Design the first bone of the middle finger for a cable-pulled prosthetic hand, 100 a year; x runs to the fingertip and z to the back, from the knuckle axis. It turns 0 to 90° on a fixed head of radius 8 mm, 12.6 wide, whose 9.4 mm groove holds a journal of radius 3.6 and a 5.4 mm crest ending under it; a wall 8.8 mm behind the axis stops the bend. The next bone turns equally far about x = 46, z = 2.4, and its seat fits a head of radius 5.6, 10 wide, with an 8 mm groove, a journal of radius 2.6 and a 4 mm crest; a wall 6.6 mm behind that axis stops it. A 2 mm cord loop pulls with 25 N on the palm side, with levers of about 20 and 11 mm half closed. Elastic strips, 1.5 × 0.8 mm, cross both joints on the back and on both sides, 7.5 and 5.9 mm from the middle. The straight finger takes 50 N toward the back at its tip, x = 92.

The push on the tip governs. I print the bone solid in PLA, lying on its side, so that bending and both joint circles follow the layers. The waist is 10 mm wide and 9 deep. The root of the far head's crest is worst: I estimate 42 MPa, against about 45.

There is no pin. An 8.8 mm tongue enters the groove with 0.3 mm each side. It is a stirrup: two 1.4 mm webs pass the crest and butt on the groove's end, and a bar under the journal hooks the crest's end. Its flat sole meets the wall at 90°.

The far end repeats the head, groove and crest for the next bone. Hubs of radius 3.5 beside that head carry the side strips. At the knuckle, horns carry them, so that they never pass the axis. All strip ends hook round bollards into glued wells.

An arch under the base guides the cord. Its crown is 2.8 mm thick, and its legs lean 20° toward the tip, the way the cord drags them.

CAD program (build123d, mm):

```python
"""Long proximal phalanx."""

import math
from collections import namedtuple
from build123d import *

PITCH = 21.5
Finger = namedtuple("Finger", "name x y lean proximal distal mcp pip")
MIDDLE = Finger("middle", 95, 0.5 * PITCH, 3.5, 46, 46, 56, 34)
FLEXION = 90
Joint = namedtuple("Joint", "r width groove crest land lip journal jaw reach sole")
MCP = Joint(8, 12.6, 9.4, 5.4, 5.5, 40, 3.6, 7.8, -110, (2.4, -8.8))
PIP = Joint(5.6, 10, 8, 4, 4.4, 45, 2.6, 5.8, -112, (1.8, -6.6))
SEAT_GAP, SIDE_GAP, JOURNAL_GAP, LIP_SPARE = 0.45, 0.3, 0.15, 4  # clearances; the lip is still 4 degrees off its notch in a fist
HEAD_EDGE = 0.6  # the flanks of groove and tongue that print on supports are dressed with a needle file, until the joint falls by its own weight
CREST_FOOT, CREST_TIP, CREST_DROP = -82, -70, 0.6
HEEL_DEPTH, HEEL_RUN = 4.6, 9
JAW_LEAD_IN = 25  # degrees; behind the axis the jaw falls away, and leads the journal in
PROXIMAL_BASE = 9.2
PROXIMAL_ROWS = [(0, 17.5, 16, 2.5), (0.15, 13.7, 12.2, 2.5), (0.31, 11.8, 10, 2.5), (0.48, 10.4, 9.2, 3.2), (0.65, 10, 9, 3.4), (0.82, 12, 9.6, 3.8), (1, 12.8, 10.4, 3.8)]
Hoop = namedtuple("Hoop", "x root crown half_width top apex wall rake")
HOOP_RAKE = 20
PALM_HOOP = Hoop(-28, 5, 5, 9.6, -1, -18.5, 2, 0)  # from the knuckle axis
PROXIMAL_HOOP = Hoop(13.5, 9, 4, 7.6, 4, -15, 2.8, HOOP_RAKE)
HOOP_LEG, HOOP_EDGE, HOOP_RAMP = 2, 1, 1.8
GLUE_LINE = 0.04
STRIP_W, STRIP_T, STRIP_SINK = 1.5, 0.8, 0.6
HOOK_R, HOOK_WRAP, HOOK_LEG, BED_PLAY, WELL_PLAY = 1.2, 120, 3.5, 0.15, 0.35
MCP_STRIP_START, MCP_STRIP_LEAVES, MCP_STRIP_Y = -33.5, -16.5, 7.5
PIP_STRIP_START, PIP_STRIP_Y, PIP_STRIP_Z = 15.6, 5.9, 1.6  # start: from the knuckle axis
BACK_STRIP_END = {MCP: 9.8, PIP: 8.8}
SIDE_STRIP_END = {MCP: (10.6, 4.6), PIP: (8.4, 2.6)}
HORN, HORN_R, HORN_FOOT, HORN_GAP = (4.4, 5.5), 1, 2, 0.4
HUB_R, HUB_W, LEDGE_L = 3.5, 13.6, 12
EDGE = 0.4
SIDES = (1, -1)


def polar(r, angle):
    return r * math.cos(math.radians(angle)), r * math.sin(math.radians(angle))


def bent(point, angle):
    """A point (x, z) of a phalanx, seen from the piece before it, when their joint is bent by angle."""
    return tuple(Vector(point).rotate(Axis.Z, -angle))[:2]


def ring_face(points):
    """A smooth closed outline through an even number of points."""
    p, half = [Vector(q) for q in points] * 2, len(points) // 2
    way = lambda k: (8 * (p[k + 1] - p[k - 1]) - (p[k + 2] - p[k - 2])) / 12
    return Face(Wire([Edge.make_spline(p[k:k + half + 1], [way(k), way(k + half)], parameters=list(range(half + 1)), scale=False) for k in (0, half)]))


def oval(x, width, top, bottom, fullness):
    """A section across a finger, between an ellipse and a square."""
    swell = lambda v: math.copysign(abs(v) ** (2 / fullness), v)
    turns = [polar(1, 15 + 30 * k) for k in range(12)]
    return ring_face([(x, width / 2 * swell(c), (top + bottom) / 2 + (top - bottom) / 2 * swell(s)) for c, s in turns])


def hoop_span(h, z):
    """Where a hoop begins and ends along the finger, at the height z."""
    middle = h.x + (h.top - z) * math.tan(math.radians(h.rake))
    length = h.root + (h.crown - h.root) * (h.top - z) / (h.top - h.apex)
    return middle - length / 2, middle + length / 2


def hoop_solid(h):
    """A tendon guide: an oval ring whose upper part is lost in the bone. On a finger its inner edges are round; the ramps are for a hoop in the palm, which this part doesn't have."""
    middle, half_height = (h.top + h.apex) / 2, (h.top - h.apex) / 2
    with BuildPart() as hoop:
        with BuildSketch(Plane.XZ):
            low, high = ([(x, z) for x in hoop_span(h, z)] for z in (h.apex - 1, h.top + 1))
            Polygon(*low, *high[::-1], align=None)
        extrude(amount=2 * h.half_width, both=True)
        with BuildSketch(Plane.YZ.offset(h.x)):
            with Locations((0, middle)):
                Ellipse(h.half_width, half_height)
                Ellipse(h.half_width - HOOP_LEG, half_height - h.wall, mode=Mode.SUBTRACT)
        extrude(amount=2 * h.root, both=True, mode=Mode.INTERSECT)
        if h is PALM_HOOP:
            for end in SIDES:
                for x, wall in ((h.root / 2 - HOOP_RAMP, h.wall + 0.1), (h.root / 2, h.wall / 2)):
                    with BuildSketch(Plane.YZ.offset(h.x + end * x)):
                        with Locations((0, middle)):
                            Ellipse(h.half_width - wall, half_height - wall)
                loft(mode=Mode.SUBTRACT)
        else:
            fillet([edge for face in hoop.faces().filter_by(GeomType.PLANE) for edge in face.inner_wires().edges()], HOOP_EDGE)
    return hoop.part


def tongue_width(j):
    return j.groove - 2 * SIDE_GAP


def crest_outline(j, gap=0):
    """The crest from the side: a disc that carries the back strip, drawn down to a buttress under the journal. With gap, the slot in which it runs."""
    r = j.r - STRIP_SINK - GLUE_LINE
    foot, tip = Vector(polar(j.journal, CREST_FOOT)), Vector(polar(r + CREST_DROP, CREST_TIP))
    far = tip + (tip - foot)
    with BuildSketch(mode=Mode.PRIVATE) as outline:
        if gap:
            Circle(r + CREST_DROP + gap)
        else:
            SlotCenterPoint((0, -CREST_DROP / 2), (0, 0), 2 * r)
        Polygon((-j.journal / 2, 0), foot - (tip - foot) / 4, far, (2 * r, far.Y), (2 * r, 2 * r), (-j.journal / 2, 2 * r), align=None, mode=Mode.INTERSECT)
    return outline.sketch


def seat_cutter(j):
    """What a phalanx leaves free for the head before it: the seat each side of the tongue."""
    far = 3 * j.r
    with BuildPart() as cutter:
        with BuildSketch(Plane.XZ):
            Circle(j.r + SEAT_GAP)
            Polygon((j.land, far), (-far, far), (-far, -far), polar(far, -j.lip), (0, 0), (j.land, 0), align=None)
        extrude(amount=far, both=True)
        Box(3 * far, tongue_width(j), 3 * far, mode=Mode.SUBTRACT)
    return cutter.part


def jaw_outline(j, base):
    """The tongue's lower jaw, with its flat sole as far as the phalanx's base."""
    return [(0, 0), polar(j.jaw, j.reach), j.sole, (base, j.sole[1]), (base, 0)]


def tongue_cutter(j):
    """What makes the tongue a stirrup: all behind its jaw, the bore for the journal with its flared mouth, a flat on the jaw's tip, and the slot for the crest."""
    bore = j.journal + JOURNAL_GAP
    with BuildPart() as cutter:
        with BuildSketch(Plane.XZ):
            Polygon(*jaw_outline(j, j.r)[:3], (j.sole[0], -2 * j.r), (-j.r, -2 * j.r), (-j.r, 0), align=None)
            Circle(bore)
            with Locations((0, -bore)):
                Polygon((0, 0), (0, bore), polar(j.r, 180 + JAW_LEAD_IN), align=None)
            with Locations(polar(j.jaw, j.reach)):
                Rectangle(2 * EDGE, j.r)
        extrude(amount=j.groove / 2, both=True)
        with BuildSketch(Plane.XZ):
            add(crest_outline(j, SEAT_GAP))
            Rectangle(2 * j.land, 2 * j.r, align=(Align.CENTER, Align.MIN))
        extrude(amount=j.crest / 2 + SIDE_GAP, both=True)
    return cutter.part


def notch_outline(j):
    """The notch behind a head: it clears the lip, and ends in the wall on which the sole lies in a fist."""
    wall, lip = j.sole[1], -j.lip - FLEXION - LIP_SPARE
    return [(0, 0), polar(wall / math.cos(math.radians(lip)), lip), (wall, -2 * j.r), (0, -2 * j.r)]


def groove_cutter(j):
    """The groove round a head, from the butt on its back to the wall behind it, with the journal and the crest left standing."""
    far, clear = 2 * j.r, FLEXION + LIP_SPARE
    with BuildPart() as cutter:
        with BuildSketch(Plane.XZ):
            Polygon((0, 0), bent(polar(j.jaw + SIDE_GAP, j.reach), clear), bent(j.sole, clear), bent(j.sole, FLEXION), (j.sole[1], -far), (far, -far), (far, far), (0, far), align=None)
            Circle(j.journal, mode=Mode.SUBTRACT)
        extrude(amount=j.groove / 2, both=True)
        with BuildSketch(Plane.XZ):
            add(crest_outline(j))
        extrude(amount=j.crest / 2, both=True, mode=Mode.SUBTRACT)
    return cutter.part


def strip_start(f, j):
    """Where a joint's strips are hooked on the side of the wrist, from its axis."""
    return MCP_STRIP_START if j is MCP else PIP_STRIP_START - f.proximal


def strip_path(f, j, kind, angle):
    """The bends of a strip's centre line about its joint's axis, like a belt's: centre, radius, and the heading before and after."""
    level = j.r - STRIP_SINK + STRIP_T / 2
    start, bollard = strip_start(f, j), level - HOOK_R
    if kind == "back":
        near, far = [((start, bollard), HOOK_R), ((0, 0), level)], [((BACK_STRIP_END[j], bollard), HOOK_R)]
    elif j is MCP:
        near, far = [((start, bollard), HOOK_R), ((MCP_STRIP_LEAVES, bollard), HOOK_R)], [(HORN, HORN_R + STRIP_T / 2), (SIDE_STRIP_END[j], HOOK_R)]
    else:
        near, far = [((start, PIP_STRIP_Z), HOOK_R), ((0, 0), HUB_R + STRIP_T / 2 + GLUE_LINE)], [(SIDE_STRIP_END[j], HOOK_R)]
    rounds = [(Vector(c), r) for c, r in near] + [(Vector(bent(c, angle)), r) for c, r in far]
    headings = [math.degrees(math.atan2((d - c).Y, (d - c).X) + math.asin((s - r) / (d - c).length)) for (c, r), (d, s) in zip(rounds, rounds[1:])]
    headings = [headings[0] + HOOK_WRAP, *headings, headings[-1] - HOOK_WRAP]
    return [(c, r, before, after) for (c, r), before, after in zip(rounds, headings, headings[1:]) if before - after > 0.1]


def strip_points(path, offset=0, leg=HOOK_LEG):
    """Along a strip, offset outward: its first end, the start, middle and end of each bend, and its last end."""
    points = [c + Vector(polar(r + offset, heading + 90)) for c, r, before, after in path for heading in (before, (before + after) / 2, after)]
    return [points[0] - Vector(polar(leg, path[0][2])), *points, points[-1] + Vector(polar(leg, path[-1][3]))]


def strip_outline(path, under=0, over=0):
    """A strip from the side, or, with room under and over it, its bed."""
    inner, outer = (strip_points(path, offset, HOOK_LEG + over) for offset in (-STRIP_T / 2 - under, STRIP_T / 2 + over))
    with BuildSketch(mode=Mode.PRIVATE) as outline:
        with BuildLine():
            for points in (inner, outer):
                for a, b in zip(points[::3], points[1::3]):
                    Line(a, b)
                for arc in zip(points[1::3], points[2::3], points[3::3]):
                    ThreePointArc(*arc)
            Line(inner[0], outer[0])
            Line(inner[-1], outer[-1])
        make_face()
    return outline.sketch


def bed_chamfer(j, y, start, end):
    """The wall that roofs a bed on the printer slopes away at 45 degrees, and needs no support"""
    wall, floor = y + STRIP_W / 2 + BED_PLAY, j.r - STRIP_SINK + BED_PLAY
    with BuildPart() as cutter:
        with BuildSketch(Plane.YZ.offset(start)):
            Polygon((y, floor), (wall, floor), (wall + STRIP_W, floor + STRIP_W), (y, floor + STRIP_W), align=None)
        extrude(amount=end - start)
    return cutter.part


def strip_beds(f, j, flank=0):
    """The beds and wells of a joint's three strips, with the finger straight. With flank, the side ones are open that far outward."""
    y, half = MCP_STRIP_Y if j is MCP else PIP_STRIP_Y, STRIP_W / 2 + BED_PLAY
    with BuildPart() as beds:
        with BuildSketch(Plane.XZ):
            add(strip_outline(strip_path(f, j, "back", 0), GLUE_LINE, WELL_PLAY))
        extrude(amount=half, both=True, dir=(0, 1, 0))
        add(bed_chamfer(j, 0, strip_start(f, j) - HOOK_R, BACK_STRIP_END[j] + HOOK_R))
        for side in SIDES:
            with BuildSketch(Plane.XZ.offset(side * (half - y))):
                add(strip_outline(strip_path(f, j, "side", 0), GLUE_LINE, WELL_PLAY))
            extrude(amount=2 * half + flank, dir=(0, side, 0))
    return beds.part


f = MIDDLE

end, head = f.proximal - 2, Pos(f.proximal, 0, MCP.r - PIP.r)
sections = [oval(PROXIMAL_BASE + t * (end - PROXIMAL_BASE), w, MCP.r - 0.5 * (t == 1), MCP.r - d, n) for t, w, d, n in PROXIMAL_ROWS]
with BuildPart(mode=Mode.PRIVATE) as roller:
    Cylinder(PIP.r, PIP.width, rotation=(90, 0, 0))
    fillet(roller.edges().filter_by(GeomType.CIRCLE), HEAD_EDGE)
with BuildPart(mode=Mode.PRIVATE) as hub:
    Cylinder(HUB_R, HUB_W, rotation=(90, 0, 0))
    fillet(hub.edges().filter_by(GeomType.CIRCLE), EDGE)
with BuildPart() as bone:
    loft(sections)
    extrude(sections[0], amount=PROXIMAL_BASE, dir=(-1, 0, 0))
    with BuildSketch(Plane.XZ):
        Polygon(*jaw_outline(MCP, PROXIMAL_BASE), align=None)
    extrude(amount=tongue_width(MCP) / 2, both=True)
    add(seat_cutter(MCP), mode=Mode.SUBTRACT)
    add(tongue_cutter(MCP), mode=Mode.SUBTRACT)
    # A horn on each side of the knuckle's head carries the side strip to its bollard
    for side in SIDES:
        with BuildSketch(Plane.XZ.offset(-side * (MCP.width / 2 + HORN_GAP))):
            with Locations(HORN):
                Circle(HORN_R - GLUE_LINE)
            with Locations(SIDE_STRIP_END[MCP], (PROXIMAL_BASE, HORN_FOOT)):
                Circle(HOOK_R - STRIP_T / 2 - GLUE_LINE)
            make_hull()
        extrude(amount=MCP_STRIP_Y + STRIP_W / 2 - MCP.width / 2 - HORN_GAP, dir=(0, side, 0))
    # The notch for the next phalanx's lip, and the heel behind it
    with BuildSketch(Plane(head * Plane.XZ.location)):
        Polygon(*notch_outline(PIP), align=None)
    extrude(amount=PIP.width, both=True, mode=Mode.SUBTRACT)
    with BuildSketch(Plane(head * Plane.XZ.location)):
        with Locations((PIP.sole[1], 0)):
            Polygon((0, 0), (-HEEL_RUN, 0), (-EDGE, -HEEL_DEPTH), (0, -HEEL_DEPTH), align=None)
    extrude(amount=tongue_width(PIP) / 2, both=True)
    add([head * roller.part, head * hub.part])
    add(head * groove_cutter(PIP), mode=Mode.SUBTRACT)
    add(hoop_solid(PROXIMAL_HOOP))
    add(strip_beds(f, MCP, flank=2), mode=Mode.SUBTRACT)
    add(head * strip_beds(f, PIP, flank=2), mode=Mode.SUBTRACT)
    # Along the neck the side strips lie on open ledges
    with Locations(*[head * Pos(0, side * PIP_STRIP_Y, HUB_R + STRIP_T / 2) for side in SIDES]):
        Box(LEDGE_L, STRIP_W + 2 * BED_PLAY, PIP.r, align=(Align.MAX, Align.CENTER, Align.MIN), mode=Mode.SUBTRACT)

result = bone.part
```
